The torso of a test rig is a sheet-metal box in two halves, front and back, that meet along its middle. Underneath, something must hold the halves together and tie them to the rig's steel post.

Datum: the post's side face (x = 0), the middle plane (y = 0) and the inside of the torso's floor (z = 0).
- Floor holes for M4 at x = 34, 139 and 244, y = ±14.
- The inside of the end wall lies at x = 279.5, with M4 holes at y = ±14, z = 15.5.
- The sheets are 1.5 mm thick, and screws go in from outside only.
- A hand push of 50 N, up or down, at the far end must do no damage.
- The halves come off for service; this part stays.
- Up to ten a year.

Screws from outside need threads inside, so the strip has to be thick enough to tap. At 4 mm an M4 has more than five turns, and no nuts are needed.

It is laser-cut mild steel, 50 mm wide, which leaves 11 mm from each row of holes to the edge. The far end is bent up into a tongue that lies flat on the end wall, so one piece serves both the floor and the wall. The bend's inner radius equals the thickness.

The near end is cut square and welded to the post. If the sheets gave no help, a 50 N push would be worst at the first pair of holes: 50 × 245 / (42 × 4² / 6) = 109 MPa, under half of the steel's yield.

All eight holes are drilled and tapped in a jig after welding, not cut by the laser, so the heat cannot move them.

The model, in OpenSCAD:

```openscad
// Joining strip. Here the post's side face lies at x = -69, so x is 69 less than in the brief; y and z are the same.

$fn = 96;
eps = 0.01;

torso_left = -272;
torso_right = 212;
torso_column = -66;
torso_sheet = 1.5;

post_x = (torso_left + torso_column) / 2;
post_side = 200;

tongue_thick = 4;
tongue_long = 15;
tongue_screws = 14;

strip_half = 25;
strip_screws = [-35, 70, 175];

screw_hole = 4;

stub_start = post_x + post_side / 2;
end_wall = torso_right - torso_sheet;
tongue_middle = 2 * tongue_thick + tongue_long / 2;

function arc(centre, r, from, to, steps = $fn / 4) =
    [for (i = [0 : steps])
        let (a = from + (to - from) * i / steps)
        centre + r * [cos(a), sin(a)]];

// Sheet with square bends of one thickness' radius, seen from the side.
module folded_profile(start, end, t, long) {
    bend = [end - 2 * t, 2 * t];
    top = 2 * t + long;
    polygon(concat(
        [[start, 0]],
        arc(bend, 2 * t, -90, 0),
        [[end, top], [end - t, top]],
        arc(bend, t, 0, -90),
        [[start, t]]
    ));
}

module hole() {
    translate([0, 0, -eps])
        cylinder(d = screw_hole, h = tongue_thick + 2 * eps);
}

difference() {
    rotate([90, 0, 0])
        linear_extrude(2 * strip_half, center = true)
            folded_profile(stub_start, end_wall, tongue_thick, tongue_long);

    for (side = [-1, 1]) {
        translate([end_wall - tongue_thick, side * tongue_screws, tongue_middle])
            rotate([0, 90, 0])
                hole();

        for (x = strip_screws)
            translate([x, side * tongue_screws, 0])
                hole();
    }
}
```
